Close the air end of a small release cylinder with this part. The cylinder's housing is 21 mm outside. From its end face inward it has a 19.2 mm seal bore, 1.3 deep, and then a 19 × 0.5 thread, 3.5 long. A 17 × 1 O-ring seals the joint.

An 18 mm piston rests against the cover when vented, with its face 4.4 mm inside the housing's end. Air at up to 8 bar has to start it from there, and it then moves 5.8 mm inward. The air comes through an M5 push-in elbow with an 8 mm hexagon, on the cylinder's axis.

If air fails, a fitter must be able to push the piston in by hand with a common screw. The cover may stand up to 6 mm beyond the housing's end; further out, the space is free for the elbow and the screw. Yearly need: 600.

Pressure on the 19.2 mm seal bore pushes the cover out with 0.8 × 290 = 232 N, a light load for 3.1 mm of fine thread. It is turned from 6061-T6 bar and anodised.

The head is 21 mm across, flush with the housing, and 4 mm thick. Directly under it lies the O-ring groove with a 17.6 mm floor, which squeezes the ring by 20% in the seal bore. The inner face stops the piston, so it has a recess 14 mm wide and 0.6 mm deep. Without it, air would reach only the area of the port at first.

The M5 port runs right through the 8.4 mm length. With the elbow out, an M5 × 16 screw reaches 7.6 mm beyond the inner face, more than the piston's 5.8 mm travel. Two 2.5 mm holes at 7.5 mm radius take a pin spanner and stay clear of the elbow's hexagon.

The part in FreeCAD (millimetres):

```python
"""Clamp cover. z = 0 is its inner face and z points outward; the housing's end face lies at z = 4.4."""

import FreeCAD as App
import Part
from FreeCAD import Vector
from math import radians, tan

DRILL_POINT = 140
CLAMP_D = 21
COVER_T = 4
COVER_THREAD = 19
COVER_THREAD_L = 3.1
COVER_GROOVE = (17.6, COVER_THREAD_L, 1.3)
COVER_L = COVER_THREAD_L + COVER_GROOVE[2] + COVER_T
COVER_RECESS_D, COVER_RECESS = 14, 0.6  # lets the air onto the piston
SPANNER_HOLES, SPANNER_D, SPANNER_DEPTH = [(side * 7.5, 0, COVER_L) for side in (-1, 1)], 2.5, 2.5  # for a pin spanner
Z = Vector(0, 0, 1)


def point_length(d):
    return d / 2 / tan(radians(DRILL_POINT / 2))


def hole(shape, spots, way, d, depth, point=False):
    """Holes from spots along way, with a flat floor or the drill's point."""
    for spot in spots:
        start = Vector(*spot)
        shape = shape.cut(Part.makeCylinder(d / 2, depth, start, way))
        if point:
            shape = shape.cut(Part.makeCone(d / 2, 0, point_length(d), start + way * depth, way))
    return shape


def half_section(outside):
    """Half the section of a round piece, from (diameter, z) points that rise along its outside."""
    inside = [(0, outside[0][1]), (0, outside[-1][1])]
    points = [Vector(d / 2, 0, z) for d, z in outside + inside[::-1]]
    return Part.Face(Part.makePolygon(points + points[:1]))


def barrel(d, start, end, first=0, last=0):
    """(diameter, z) points of one diameter, with a 45 degree edge at either end."""
    return [(d - 2 * first, start)] * bool(first) + [(d, start + first), (d, end - last)] + [(d - 2 * last, end)] * bool(last)


COVER_OUTSIDE = (
    barrel(COVER_THREAD, 0, COVER_THREAD_L, 0.4, 0)
    + barrel(COVER_GROOVE[0], COVER_GROOVE[1], COVER_L - COVER_T)
    + barrel(CLAMP_D, COVER_L - COVER_T, COVER_L, 0.2, 0.6)
)

cover = half_section(COVER_OUTSIDE).revolve(Vector(0, 0, 0), Z, 360)
cover = hole(cover, [(0, 0, 0)], Z, COVER_RECESS_D, COVER_RECESS)
cover = hole(cover, [(0, 0, 0)], Z, 5, COVER_L)  # M5 port; without air, an M5 x 16 screw run in here pushes the piston in
cover = hole(cover, SPANNER_HOLES, -Z, SPANNER_D, SPANNER_DEPTH, point=True)

result = cover.removeSplitter()
Part.show(result)
```
